A packing robot is set down by crane. It hangs from a spreader by two lugs on top of its iron column, one on each side.

Datum: the robot's main axis (x = 0, forward positive) and the column's top face (z = 0).

- The column offers two M12 threads per lug, at x = −155 and −210, in a 16 mm thick crown that ends at x = −104.
- The centre of mass lies at x = −42, well below the crown. The robot must hang level.
- The spreader's shackle has a 19 mm pin and a 27 mm wide jaw, and pulls straight up.
- The robot weighs up to 300 kg. With a factor of two for jerks, each lug takes 3 kN.
- Lugs stay on under the covers: 127 mm of height, and 19 mm outward and 50 mm inward of the thread line. Between x = −56 and −39 the slide leaves only 17 mm inward at z = 0, widening to 43 mm at z = 40.
- 400 a year.

The eye must stand over the centre of mass, but the crown ends 62 mm behind it. So the lug leans forward from a 120 mm long sole to an eye at x = −40, 92 mm up. Its top is then at 119 mm, under the covers.

One flat profile does this, so I laser-cut it from 25 mm S355 plate, which fits the 27 mm jaw. The eye has a 22 mm bore for the 19 mm pin and a 27 mm outer radius.

The neck is about 46 mm deep at its root, 79 mm behind the pull: 3,000 × 79 / (25 × 46² / 6) = 27 N/mm². A 20 mm radius eases the inner corner there.

The sole is stressed most at the front screw's hole, 115 mm behind the pull, where 11.5 mm of its width is left: 3,000 × 115 / (11.5 × 35² / 6) = 147 N/mm². S355 of this thickness yields at 345, so it holds.

The pull tips the lug about its heel at x = −224. The front screw alone would take 3 × 184 / 69 = 8 kN, or 95 N/mm² in an M12. Both screws pass down through the 35 mm high sole in drilled 13.5 mm holes.

CAD program (OpenSCAD, mm):

```openscad
// Lifting lug, drawn lying flat: x as in the brief, y up from the column's top face, z through the plate.

$fn = 96;
eps = 1;

CLEARANCE_M12 = 13.5;  // ISO 273, medium

RAIL_X = -104;
LIFTING_LUG = [120, 35, 25];
LIFTING_EYE = [22, 27];  // hole diameter, outer radius
LIFTING_EYE_AT = [-40, 92];
LIFTING_LUG_HOLES = [-210, -155];
KNEE_RADIUS = 20;

toe = [RAIL_X, 0];
knee = [RAIL_X - 30, LIFTING_LUG[1]];

// Angle on the eye's rim where the line from start touches it.
function tangent(start, side) =
    let (d = start - LIFTING_EYE_AT)
    atan2(d[1], d[0]) + side * acos(LIFTING_EYE[1] / norm(d));

module lifting_lug_blank() {
    length = LIFTING_LUG[0];
    height = LIFTING_LUG[1];
    first = tangent(toe, 1);
    last = tangent(knee, -1) + 360;
    steps = $fn;

    difference() {
        // The knee is the only inner corner.
        offset(r = -KNEE_RADIUS) offset(delta = KNEE_RADIUS)
            polygon([
                knee,
                [RAIL_X - length, height],
                [RAIL_X - length, 0],
                toe,
                for (i = [0 : steps])
                    let (a = first + (last - first) * i / steps)
                    LIFTING_EYE_AT + LIFTING_EYE[1] * [cos(a), sin(a)]
            ]);
        translate(LIFTING_EYE_AT)
            circle(d = LIFTING_EYE[0]);
    }
}

// Holes that the column's M12 screws pass through.
module column_holes() {
    for (x = LIFTING_LUG_HOLES)
        translate([x, LIFTING_LUG[1] + eps, LIFTING_LUG[2] / 2])
            rotate([90, 0, 0])
                cylinder(d = CLEARANCE_M12, h = LIFTING_LUG[1] + 2 * eps);
}

module lifting_lug() {
    difference() {
        linear_extrude(height = LIFTING_LUG[2])
            lifting_lug_blank();
        column_holes();
    }
}

lifting_lug();
```
